A robot's lower arm has two legs. One is bolted to its drive; the other needs a pivot on the crank beside it, and that pivot is your part.

Measure from the crank's boss face. Into the crank runs a plain 70 mm bore, 76 mm long, on the pivot axis. On the other side the arm's leg begins 8 mm away. It holds a sealed spherical roller bearing, bore 70 mm, 38 mm wide, occupying 8 to 46 mm from the datum. The bearing's outer ring floats endways in the leg, so the inner ring must be located by your part. Only the inner ring may be touched; it measures about 95 mm outside.

Crank and arm swing against each other by up to 65° either way. Allow 30 kN of radial load from any direction. Sixty a year.

One solid turned pin does the job, with a press fit at one end and a bearing seat at the other. I use 42CrMo4.

The shank is 70.08 mm in diameter and 60 mm long, so it grips the 70 mm bore with 0.08 mm of interference and stops short of the bore's far end. A collar 82 mm in diameter and 8 mm thick fills the gap between boss and leg. It stops the pin at the right depth and locates the bearing's inner ring, without reaching the outer one.

The bearing seat is 70.016 mm in diameter and 39 mm long, 1 mm more than the ring.

The load acts 27 mm from the boss face: 30 kN × 27 mm = 810 N m. On a 70 mm section that is 24 MPa, so the bearing's bore sets the diameter, not strength. Edges have 1 mm chamfers to start the presses.

CAD program (CadQuery, mm):

```python
"""Hub pin."""

import cadquery as cq

SEAT = 0.016
HEAVY = 0.08
HUB_BEARING_W = 38

edge = 1

flange = cq.Workplane("XY", origin=(0, 0, -8)).circle(82 / 2).extrude(8).edges("%CIRCLE").chamfer(edge)

bearing_seat = (
    cq.Workplane("XY", origin=(0, 0, -9 - HUB_BEARING_W))
    .circle((70 + SEAT) / 2)
    .extrude(HUB_BEARING_W + 9 - 8)
    .faces("<Z")
    .edges()
    .chamfer(edge)
)

press_seat = cq.Workplane("XY").circle((70 + HEAVY) / 2).extrude(60).faces(">Z").edges().chamfer(edge)

result = flange.union(bearing_seat).union(press_seat)
```
